In a small robot arm, rods form parallelograms that keep the gripper at one angle while the arm moves. Any slack in a rod shows as a nodding gripper.

- The rod joins two parallel pivots 145 mm apart.
- Each pivot is a brass journal, 5.9 mm in diameter and 5.4 mm long. A 9 mm collar stands at one end of it, and a 9.4 mm flange closes the other once the rod is on.
- The rod swings freely on both journals, always in one plane.
- Force along the rod: up to 12 N, pull or push.
- It should weigh little, because the arm's servos lift it.
- Dry indoor use.
- Four are needed a year.

Push decides the section, since a slender rod buckles long before it crushes. I print it in PETG, flat and solid, so that the strands run from eye to eye.

The rod is 5 mm thick, which leaves 0.4 mm of end play on the 5.4 mm journal, so tightening the flange cannot clamp it. At 7 mm width the weaker direction has I = 7 x 5³ / 12 = 73 mm⁴. With a modulus of about 2,000 N/mm² it buckles at π² x 2,000 x 73 / 145² = 68 N, more than five times the load. The pull stress is only 12 / 35 = 0.3 N/mm².

The eyes are 13 mm across, so 3.5 mm of plastic surrounds the bore and the 9 mm collar bears fully on the face. A 10 mm radius leads from each eye into the shank.

Printed holes come out uneven, so both eyes are drilled to 6.0 mm. That leaves 0.1 mm on the journal: free to turn, with little nodding.

The part in OpenSCAD (millimetres):

```openscad
// Levelling rod.

$fn = 96;

LINK_L = 145;
ROD_T = 5;
EYE_R = 6.5;
LEVEL_ROD_W = 7;
EYE_D = 6;
NECK_R = 10;
width = LEVEL_ROD_W;

module at_eyes() {
    for (x = [0, LINK_L])
        translate([x, 0])
            children();
}

module rod_profile() {
    difference() {
        // Round the inner corners where the bar meets the eyes
        offset(r = -NECK_R)
            offset(delta = NECK_R)
                union() {
                    translate([0, -width / 2])
                        square([LINK_L, width]);
                    at_eyes() circle(r = EYE_R);
                }
        at_eyes() circle(d = EYE_D);
    }
}

module rod() {
    rotate([90, 0, 0])
        linear_extrude(height = ROD_T, center = true)
            rod_profile();
}

rod();
```
